An air-driven glove bends and straightens a weak finger by a soft actuator along its back. This part is the length over the knuckle. Distances run along its axis from the middle of the base block.

- Rear end: cemented into a cup with a 9.05 mm bore, from 1.5 to 7.9 mm. It then passes a wall that ends at 9.5 mm, through a hole at least 9.25 mm wide.
- Two clips, each 6.4 mm long with a 10 mm bore, hold it at 24.9 and 43.7 mm.
- Front end: pushed over a barb with a 9.3 mm ridge at 60.1 mm, up to a flange at 63.1 mm. A third clip of the same size, round the sealing piece that carries this barb, closes over the neck from 61.1 mm on.
- The axis lies 11 mm above the cloth, which must stay clear.
- Air: 100 kPa of pressure and 60 kPa of vacuum. It must pull with 6.4 N under that vacuum.
- In a fist it grows by about 24 mm, using no more than half of the pressure.
- 80,000 a year.

It has to push, pull and lengthen by 24 mm, so I make it a corrugated tube. Soft PVC, extrusion blow moulded, gives a closed thin wall in one step.

A pull of 6.4 N at 60 kPa asks for 107 mm² of effective area. Folds of 15.5 mm over 9 mm roots give about 109 mm², and their crests still clear the cloth by 3.25 mm. There are twelve folds at 3 mm pitch, in three groups of four, so each fold opens by 2 mm in a fist. The fold wall is 0.45 mm, to flex easily.

Between the groups stand plain necks of 10 mm for the clips, about 7 mm long, so a 6.4 mm clip does not touch the folds. Their bore is the same 8.1 mm as at the roots, which leaves a 0.95 mm wall where the clip grips. The front neck is trimmed square and stretches by a seventh over the barb. It is 10 mm outside too, since its last 2 mm lie in the third clip, which holds it behind the ridge. The inlet neck is 9 mm outside, to take cement in its cup.

The model, in CadQuery:

```python
"""Knuckle bellows."""

from math import acos, atan2, cos, hypot, pi, sin, tan
import cadquery as cq

CREST_D, NECK_D, NECK_HALF, FOLD, FOLDS = 15.5, 10, 3.4, 3, 4  # a neck in each clip, and four folds from one to the next
PITCH = FOLDS * FOLD + 2 * NECK_HALF
ROOT_D, ROOT_R, CREST_R, SKIN = 9, 0.3, 0.8, 0.45
BORE = ROOT_D - 2 * SKIN  # of roots and necks alike, so that a neck has twice the wall of a fold
INLET_FROM = 1.5
INLET_TO = 9.5
INLET_SKIN = 0.6
GROUPS = 3
CUFF = 4

root_x, crest_x = ROOT_D / 2 + ROOT_R, CREST_D / 2 - CREST_R
arc = pi - acos((ROOT_R + CREST_R) / hypot(crest_x - root_x, FOLD / 2)) - atan2(FOLD / 2, crest_x - root_x)


def flank(skin):
    """Ends of a fold's flank, at this depth in the wall: (radius, y from the root) and (radius, y from the crest)."""
    root_r, crest_r = ROOT_R + skin, CREST_R - skin
    return (root_x - root_r * cos(arc), root_r * sin(arc)), (crest_x + crest_r * cos(arc), crest_r * sin(arc))


def draw_folds(profile, start, way, skin):
    """Draw a group of folds from its first flank to its last crest, up (way 1) or down (way -1)."""
    (root, root_y), (crest, crest_y) = flank(skin)
    for k in range(FOLDS):
        low = start + way * k * FOLD
        middle = low + way * FOLD / 2
        if k:
            profile = profile.lineTo(root, low - way * root_y).tangentArcPoint((root, low + way * root_y), relative=False)
        profile = profile.lineTo(crest, middle - way * crest_y).tangentArcPoint((crest, middle + way * crest_y), relative=False)
    return profile


# Where each group of folds starts and ends, from the middle of the block behind it.
groups = [(INLET_TO + k * PITCH, INLET_TO + k * PITCH + FOLDS * FOLD) for k in range(GROUPS)]
bore, neck = BORE / 2, NECK_D / 2
first, last, blend = groups[0][0], groups[-1][1], ROOT_R + SKIN / 2
end = last + CUFF
inlet = ROOT_D / 2 - INLET_SKIN

# The outside, from the inlet to the cuff
(outer, outer_y), _ = flank(0)
neck_y = outer_y + (neck - outer) / tan(arc)  # where a flank meets the neck
profile = cq.Workplane("XY").moveTo(inlet, INLET_FROM).lineTo(ROOT_D / 2, INLET_FROM).lineTo(ROOT_D / 2, first)
profile = profile.tangentArcPoint((outer, first + outer_y), relative=False)
for start, stop in groups:
    if start != first:
        profile = profile.lineTo(neck, start + neck_y)
    profile = draw_folds(profile, start, 1, 0).lineTo(neck, stop - neck_y)
profile = profile.lineTo(neck, end).lineTo(bore, end)

# The inside, back to the inlet
(inner, inner_y), _ = flank(SKIN)
for start, stop in reversed(groups):
    profile = profile.lineTo(bore, stop).tangentArcPoint((inner, stop - inner_y), relative=False)
    profile = draw_folds(profile, stop, -1, SKIN)
    profile = profile.lineTo(inner, start + inner_y).tangentArcPoint((bore, start), relative=False)
profile = profile.lineTo(inlet, first - blend).close()

result = profile.revolve(360, (0, 0, 0), (0, 1, 0))
```
